The cam turns with an axle sleeve and is lifted off fixed grooves, moving 6 mm outboard to engage a clutch. Zero is its outboard face in the free position; measure inboard.

- Sleeve: 40 mm, three keyways 8 mm wide at 120°, floors at 18 mm radius. The cam needs 6° of free turn each way. A snap ring at 3.5 mm stops it.
- Fixed grooves: 15 V-shapes with 50° flanks on a ring from 30 to 34 mm radius, rim at 5 mm. They fit a 2.5 mm nose radius reaching 10 mm.
- Brake: a tube from 25 to 27.5 mm radius, ending at 4 mm, with three slots 18 mm wide that the same followers enter. These stand at 120°, each 30° from a keyway.
- A ring, 43.6 mm outside, presses on the outboard face with up to 97 N; a clutch flange can add 48 N.
- A snap ring with a 66.9 mm opening surrounds the cam.

About 7 Nm turns it, in grease. 30,000 a year.

Three followers on a flat plate make a simple two-level pressing. I use sintered steel, hardened because the noses slide under load; the flanks are milled flush with the noses and the thrust faces ground.

The plate is 3.5 mm thick, which places it against its snap ring, and 65 mm across, so it passes through the larger one. It stays 0.5 mm clear of the brake.

Each lobe is 5 mm wide with a full 2.5 mm nose and stands 6.5 mm high, reaching the required 10 mm. It runs from 25 to 32.5 mm radius, so the same nose rides on both the fixed grooves and the brake.

The bore is 40.4 mm. Its three keys are only about 4 mm wide in 8 mm keyways; that gives the 6° each way. At 7 Nm each key takes about 120 N, so the narrow section is no concern.

The part in CadQuery (millimetres):

```python
"""Moving cam. The noses run into the flanks without a step. land: the flat that the punch leaves beside them, which is milled off."""

from math import cos, hypot, radians
import cadquery as cq

SLEEVE_D = 40
KEYWAY_W = 8
KEYWAY_R = 18
SLEEVE_PLAY = 0.2
KEY_R = 0.3
CUP_D = 68
CAM_LOBES = 3
CAM_D = 65
CAM_T = 3.5
CAM_LOBE_H = 6.5
CAM_LOBE_BORE = 50
CAM_NOSE = 2.5
CAM_PLAY = 6
KEYWAY_ANGLES = [90 + 360 / CAM_LOBES * i for i in range(CAM_LOBES)]
ORIGIN, UP = (0, 0, 0), (0, 0, 1)


def sleeve_hole(play, height):
    """The hole that slides on the axle sleeve; its keys let it turn by play each way."""
    key_r = KEYWAY_R + SLEEVE_PLAY
    block = (
        cq.Workplane("XY")
        .center(key_r + KEYWAY_W / 2, 0)
        .rect(KEYWAY_W, KEYWAY_W)
        .extrude(height)
    )
    key = block.rotate(ORIGIN, UP, play).intersect(block.rotate(ORIGIN, UP, -play))
    # The cylinder's seam is turned into the first key
    hole = (
        cq.Workplane("XY")
        .circle(SLEEVE_D / 2 + SLEEVE_PLAY)
        .extrude(height)
        .rotate(ORIGIN, UP, KEYWAY_ANGLES[0])
    )
    for angle in KEYWAY_ANGLES:
        hole = hole.cut(key.rotate(ORIGIN, UP, angle))
    # The blunt ridge in the middle of each key stays as it is
    ridge_r = key_r / cos(radians(play))
    return (
        hole.edges("|Z")
        .filter(lambda e: hypot(e.Center().x, e.Center().y) > ridge_r + 0.1)
        .fillet(KEY_R)
    )


def cam_track(lobe, count):
    """Evenly spaced copies of one radial prism."""
    track = lobe
    for i in range(1, count):
        track = track.union(lobe.rotate(ORIGIN, UP, 360 / count * i))
    return track


land = 0

top = CAM_T + CAM_LOBE_H
shoulder = top - CAM_NOSE
lobe = (
    cq.Workplane("YZ")
    .moveTo(-CAM_NOSE - land, 0)
    .lineTo(CAM_NOSE + land, 0)
    .lineTo(CAM_NOSE + land, shoulder)
)
if land:
    lobe = lobe.lineTo(CAM_NOSE, shoulder)
lobe = lobe.threePointArc((0, top), (-CAM_NOSE, shoulder))
if land:
    lobe = lobe.lineTo(-CAM_NOSE - land, shoulder)
lobe = lobe.close().extrude(CUP_D / 2)
if land:
    lobe = (
        lobe.edges("|X")
        .filter(lambda e: abs(e.Center().y) < CAM_NOSE + land / 2)
        .fillet(land / 2)
    )
lobe = lobe.cut(cq.Workplane("XY").circle(CAM_LOBE_BORE / 2).extrude(top + 1, both=True))

cam = (
    cam_track(lobe, CAM_LOBES)
    .union(cq.Workplane("XY").circle(CAM_D).extrude(CAM_T))
    .intersect(cq.Workplane("XY").circle(CAM_D / 2).extrude(top + 1))
    .cut(sleeve_hole(CAM_PLAY, top + 1))
)

result = cam
```
